Job: insulate the rear coil ends of a twelve-tooth stator, anchor the coil wires and carry a ring-shaped circuit board. Heights start at the iron's end face.

- Iron: 33 mm bore, teeth 4.5 mm wide, slots from radius 17.4 to 24.5 mm with 2 mm mouths. Slot liners stand out 2.5 mm. A keyway 2.1 mm wide, with its floor at radius 26.9 mm, lies behind the tooth at 180°.
- Coils lie between radius 18.2 and 24.25 mm, up to 6.7 mm high.
- 24 knurled pins, 0.8 x 8 mm, at radius 16.2 mm, 7.5° either side of each tooth. Each takes three wraps of 0.5 mm wire.
- Board: 1.6 mm thick, underside at 9.5 mm, bore 29.6 mm, with a 1.2 mm notch at 0° reaching radius 16.2 mm. It comes with a 13 mm high plug header on its top, over the coils.
- The rotor enters from the front. Its end ring, 31 mm across, stops at 1.5 mm; a 28 mm bearing passes right through.
- Outside radius 26 mm a casting stands at 9 mm.
- Class F, soldering heat. 20,000 a year.

Soldering close by and 155 °C insulation point to PPS-GF40, moulded in one piece.

Saddles 3.5 mm high with 1 mm edges carry the wire. An 8.5 mm outer wall holds the coils and stays 0.5 mm under the casting.

The pins need more plastic than a thin inner flange has, so the flanges are thickened inward to posts with a 29.8 mm bore. They start at 2.5 mm, 1 mm clear of the rotor's ring, and still let the 28 mm bearing pass. Each pin is pressed 3 mm deep into a 0.76 mm hole, where its knurl bites. A plain pin would stretch the hole by 5%, and PPS-GF40 breaks at under 2%.

The posts end at 7 mm and twelve narrow stand-offs carry the board at 9.5 mm. The 2.5 mm between takes 1.5 mm of wire wraps. The pins reach 12 mm, 0.9 mm through the board.

A round key at 0° fits the board's notch. It stands 0.5 mm above the pins, so it enters first and the board can't go on in a wrong turn. Upside down, the board's header would strike the coils, so it can go on only one way. Opposite it, a 2 mm wide lug drops into the iron's keyway.

The part in FreeCAD (millimetres):

```python
"""Terminal insulator. Its flanges are thickened to posts, which take the terminal pins and carry the board."""

import FreeCAD as App
import Part
from FreeCAD import Vector
from math import atan2, cos, degrees, hypot, radians, sin, sqrt, tan

FRAME = 60
HALF = FRAME / 2
SLOTS = 12
SLOT_PITCH = 360 / SLOTS
STATOR_D = 56
TOOTH_W, SLOT_MOUTH, SLOT_TOP, SLOT_R = 4.5, 2, 17.4, 0.6
TOOTH_ROOT, FLOOR_R = 24.5, 3  # each half of a slot's floor is square to its tooth
STATOR_PIN_D = 2
STATOR_PIN_L = 3
STATOR_KEYWAY_FLOOR = HALF - STATOR_PIN_L - 0.1
LINER_T, LINER_OVER = 0.25, 2.5
COIL_FROM = 18.2
COIL_TO = TOOTH_ROOT - LINER_T
SADDLE_R, SADDLE_CORE = 1, (COIL_TO - COIL_FROM, 2.3, 2.3)
SADDLE_H = LINER_OVER + SADDLE_R
INSULATOR_ID, INSULATOR_DRAFT, OUTER_WALL_T, OUTER_WALL_H, INNER_WALL_H, COIL_STOP_W = 33.2, 0.6, 1.3, 8.5, 7, 3
INSULATOR_R, POST_ID, STANDOFF_W, CLOCK_LUG_L = 0.3, 29.8, 1, 2
TERMINAL_R, TERMINAL_ANGLE, TERMINAL_D, TERMINAL_L, TERMINAL_DEPTH, TERMINAL_PRESS = 16.2, SLOT_PITCH / 4, 0.8, 8, 3, 0.04
BOARD_H = 9.5
BOARD_NOTCH_W = 1.2
BOARD_NOTCH_R = 16.2


def polar(r, angle):
    return r * cos(radians(angle)), r * sin(radians(angle))


def turned_by(point, angle):
    return polar(hypot(*point[:2]), degrees(atan2(point[1], point[0])) + angle) + tuple(point[2:])


def slope(angle):
    return tan(radians(angle))


def stops(points, z=0, inset=0):
    """Each corner's point, or the start, middle and end of its arc. An inset needs them counterclockwise."""
    corners = [Vector(p[0], p[1], z) for p in points]
    path = []
    for i, p in enumerate(points):
        u = (corners[i] - corners[i - 1]).normalize()
        v = (corners[(i + 1) % len(corners)] - corners[i]).normalize()
        turn = u.x * v.y - u.y * v.x
        along = 1 + u.dot(v)
        corner = corners[i] + Vector(-u.y - v.y, u.x + v.x, 0) * (inset / along)
        if len(p) == 3:
            radius = p[2] - (inset if turn > 0 else -inset)
            reach = radius * abs(turn) / along
            middle = corner + (v - u).normalize() * (radius / sqrt(along / 2) - radius)
            path.append((corner - u * reach, middle, corner + v * reach))
        else:
            path.append((corner,))
    return path


def outline(points, z=0, inset=0):
    """A closed wire through corners (a, b) or (a, b, radius)."""
    path = stops(points, z, inset)
    edges = []
    for i, stop in enumerate(path):
        last = path[i - 1][-1]
        if last.distanceToPoint(stop[0]) > 1e-6:
            edges.append(Part.LineSegment(last, stop[0]).toShape())
        if len(stop) == 3:
            edges.append(Part.Arc(*stop).toShape())
    return Part.Wire(edges)


def prism(points, height):
    return Part.Face(outline(points)).extrude(Vector(0, 0, height))


def tapered(points, z, height, taper=INSULATOR_DRAFT):
    """A drafted prism with flat sides and conical corners."""
    inset = height * slope(taper)
    low, high = stops(points, z), stops(points, z + height, inset)
    faces = [Part.Face(outline(points, z)), Part.Face(outline(points, z + height, inset))]
    for i, stop in enumerate(low):
        a, b, c, d = low[i - 1][-1], stop[0], high[i][0], high[i - 1][-1]
        faces.append(Part.Face(Part.makePolygon([a, b, c, d, a])))
        if len(stop) == 3:
            centre = Part.Circle(*stop).Center
            start, end = stop[0] - centre, stop[2] - centre
            side = Part.LineSegment(b, c).toShape()
            faces.append(side.revolve(centre, start.cross(end).normalize(), degrees(start.getAngle(end))))
    return Part.makeSolid(Part.makeShell(faces))


def around(shape, start=0):
    """A copy for each slot or tooth."""
    return [shape.rotated(Vector(0, 0, 0), Vector(0, 0, 1), start + k * SLOT_PITCH) for k in range(SLOTS)]


TERMINALS = [polar(TERMINAL_R, k * SLOT_PITCH + way * TERMINAL_ANGLE) for k in range(SLOTS) for way in (-1, 1)]


def slot_half_width(x):
    """Across a slot that lies on +x, to the flank of its tooth."""
    return x * slope(SLOT_PITCH / 2) - TOOTH_W / 2 / cos(radians(SLOT_PITCH / 2))


def slot_side():
    """One side of a slot, from its mouth to the root of its tooth."""
    root = turned_by((TOOTH_ROOT, -TOOTH_W / 2), SLOT_PITCH / 2)
    return [(SLOT_TOP, SLOT_MOUTH / 2), (SLOT_TOP, slot_half_width(SLOT_TOP), SLOT_R), (*root, SLOT_R)]


def floor_corner():
    """Where the two halves of a slot's floor meet."""
    return TOOTH_ROOT / cos(radians(SLOT_PITCH / 2)), 0, FLOOR_R


def mirrored(corners, *middle):
    return [*corners, *middle, *[(p[0], -p[1], *p[2:]) for p in corners[::-1]]]


SLOT = mirrored([(POST_ID / 2 - 0.5, SLOT_MOUTH / 2), *slot_side()], floor_corner())


def twelve_sides(beyond):
    """The slots' floors, or an outline so far beyond them."""
    r = (TOOTH_ROOT + beyond) / cos(radians(SLOT_PITCH / 2))
    return [(*polar(r, (k + 0.5) * SLOT_PITCH), FLOOR_R + beyond) for k in range(SLOTS)]


def slot_overall(length, width, x, z):
    """A round-ended slot along x, centred on (x, 0, z)."""
    r = width / 2
    a, b = x - length / 2 + r, x + length / 2 - r
    return Part.Wire([
        Part.LineSegment(Vector(a, -r, z), Vector(b, -r, z)).toShape(),
        Part.Arc(Vector(b, -r, z), Vector(b + r, 0, z), Vector(b, r, z)).toShape(),
        Part.LineSegment(Vector(b, r, z), Vector(a, r, z)).toShape(),
        Part.Arc(Vector(a, r, z), Vector(a - r, 0, z), Vector(a, -r, z)).toShape(),
    ])


def saddle_cores():
    length, width, height = SADDLE_CORE
    x = (COIL_FROM + COIL_TO) / 2
    draft = 2 * height * slope(2)
    core = Part.makeLoft([slot_overall(length, width, x, 0),
                          slot_overall(length - draft, width - draft, x, height)], True, True)
    core = core.makeFillet(2 * INSULATOR_R, [e for e in core.Edges if e.CenterOfMass.z > height - 0.001])
    return around(core)


def insulator(flange_bore):
    # the sheets' own outline, as high as the liners
    base = prism(twelve_sides(OUTER_WALL_T), LINER_OVER)
    base = base.cut([Part.makeCylinder(INSULATOR_ID / 2, LINER_OVER),
                     *around(prism(SLOT, LINER_OVER), SLOT_PITCH / 2)])

    # outer wall and a flange on each tooth tip keep the coil ends in
    wall_h = OUTER_WALL_H - LINER_OVER
    wall = tapered(twelve_sides(OUTER_WALL_T), LINER_OVER, wall_h)
    wall = wall.cut(tapered(twelve_sides(0), LINER_OVER, wall_h, -INSULATOR_DRAFT))

    flange_h = INNER_WALL_H - LINER_OVER
    half_pitch = SLOT_PITCH / 2
    stop = COIL_STOP_W / 2
    stop_foot = (SLOT_TOP - stop * sin(radians(half_pitch))) / cos(radians(half_pitch))
    flange = tapered(mirrored([
        (COIL_FROM, stop),
        (stop_foot, stop, INSULATOR_R),
        turned_by((SLOT_TOP, -SLOT_MOUTH / 2), half_pitch),
        turned_by((SLOT_TOP * 3 / 4, -SLOT_MOUTH / 2), half_pitch),
    ]), LINER_OVER, flange_h)
    flange = flange.cut(Part.makeCone(flange_bore / 2, flange_bore / 2 + flange_h * slope(INSULATOR_DRAFT),
                                      flange_h, Vector(0, 0, LINER_OVER)))

    # a rounded saddle on each tooth, cored from below
    saddle = prism([
        (TOOTH_W / 2, 0),
        (TOOTH_W / 2, SADDLE_R, SADDLE_R),
        (-TOOTH_W / 2, SADDLE_R, SADDLE_R),
        (-TOOTH_W / 2, 0),
    ], TOOTH_ROOT - SLOT_TOP + 0.8)
    # x, y, z of the profile to y, z, x
    upright = App.Placement(Vector(SLOT_TOP - 0.4, 0, LINER_OVER), App.Rotation(Vector(1, 1, 1), 120))
    saddle = saddle.transformed(upright.toMatrix())

    part = base.multiFuse([wall, *around(flange)]).removeSplitter()
    part = part.multiFuse(around(saddle)).removeSplitter()
    part = part.makeFillet(INSULATOR_R, [
        e for e in part.Edges
        if LINER_OVER + SADDLE_R / 4 <= e.CenterOfMass.z <= SADDLE_H + SADDLE_R / 4 and e.Length < TOOTH_W
    ])
    return part.cut(saddle_cores())


part = insulator(POST_ID)
part = part.cut([
    Part.makeCylinder((TERMINAL_D - TERMINAL_PRESS) / 2, TERMINAL_DEPTH, Vector(*p, INNER_WALL_H - TERMINAL_DEPTH))
    for p in TERMINALS
])

standoff_from = POST_ID / 2 + 0.1
standoff_to = standoff_from + COIL_FROM - POST_ID / 2 - 0.5
standoff_half = (STANDOFF_W + 0.1) / 2
standoff = tapered([
    (standoff_from, -standoff_half),
    (standoff_to, -standoff_half),
    (standoff_to, standoff_half),
    (standoff_from, standoff_half),
], INNER_WALL_H, BOARD_H - INNER_WALL_H)

# the board's key stands higher than the pins, so that it enters first
key_h = TERMINAL_L - TERMINAL_DEPTH + INNER_WALL_H - BOARD_H + 0.5
key = Part.makeCone(STANDOFF_W / 2, STANDOFF_W / 2 - key_h * slope(INSULATOR_DRAFT), key_h,
                    Vector(BOARD_NOTCH_R - BOARD_NOTCH_W / 2, 0, BOARD_H))

# lug for the stack's keyway
lug_x = -STATOR_D / 2 + 0.15
lug = Part.makeBox(STATOR_D / 2 - TOOTH_ROOT - 1, STATOR_PIN_D, OUTER_WALL_T,
                   Vector(lug_x, -STATOR_PIN_D / 2, 0))
clock_lug = Part.makeBox(STATOR_D / 2 - STATOR_KEYWAY_FLOOR - 0.3, STATOR_PIN_D, CLOCK_LUG_L,
                         Vector(lug_x, -STATOR_PIN_D / 2, -CLOCK_LUG_L))

result = part.multiFuse([*around(standoff), key, lug, clock_lug]).removeSplitter()
Part.show(result)
```
